The cross members in our robot frame are made short on purpose, so that they drop between two beams without force. That leaves a nominal gap of 1 mm at each end, and shims like this one, picked at assembly, fill it. Yearly need: 80.

Take the joint's centre as datum. The member's end plate is 220 mm wide and 110 mm high, and it faces a flat, painted beam wall. Six M10 screws cross the gap in two upright columns, 90 mm left and right of the centre, at heights 0 and ±37 mm. The fitter must be able to add or change the part from above while the screws are loose but still in place, and it must not fall out before they are tightened. The joint carries about 300 N downward and small sideways shaking. The room is dry.

A plain plate with six holes would mean pulling out every screw to change it. Instead, two parallel slots, 11 mm wide, run up from the lower edge, one for each column of screws. The shim slides down over all six, and the closed ends of the slots come to rest on the top pair, so it hangs there until the joint is tight.

The outline matches the end plate, 220 x 110 mm with 4 mm corners, so the clamped area is as wide as the joint allows. The slots leave strips of 14.5 mm outside and 12.5 mm above the top screws, stiff enough to handle.

Thickness is the working size: 1 mm, for the nominal gap. Welded members differ by some tenths of a millimetre, so the 1 mm shim alone will be too thick for some gaps and too thin for others. The same outline must also be cut from 0.2 and 0.5 mm sheet; the fitter measures each gap and picks what fills it. I choose stainless sheet because it needs no coat, which would add to that thickness. A laser cuts the whole shape in one pass.

The model, in build123d:

```python
"""Cross shim. It drops in from above, and hangs on the top screws.

The origin is the joint's centre, on one face of the shim. x points up, so "width" is the end plate's height; y runs across.
"""

from build123d import *

PLATE_R = 4
BOLT_EDGE = 20
CROSS_JOINT = (110, 37, 180)
SHIM_T = 1  # a cross beam is nominally so much short at each end; shims, picked at assembly, make it up
CLEAR = {3: 3.4, 4: 4.5, 5: 5.5, 6: 6.6, 8: 9, 10: 11, 12: 13.5}  # clearance holes

width, pitch, rows = CROSS_JOINT
with BuildPart() as shim:
    with BuildSketch():
        RectangleRounded(width, rows + 2 * BOLT_EDGE, PLATE_R)
        with Locations([(pitch - width / 2, s * rows / 2) for s in (-1, 1)]):
            SlotCenterToCenter(width, CLEAR[10], mode=Mode.SUBTRACT)
    extrude(amount=SHIM_T)

result = shim.part
```
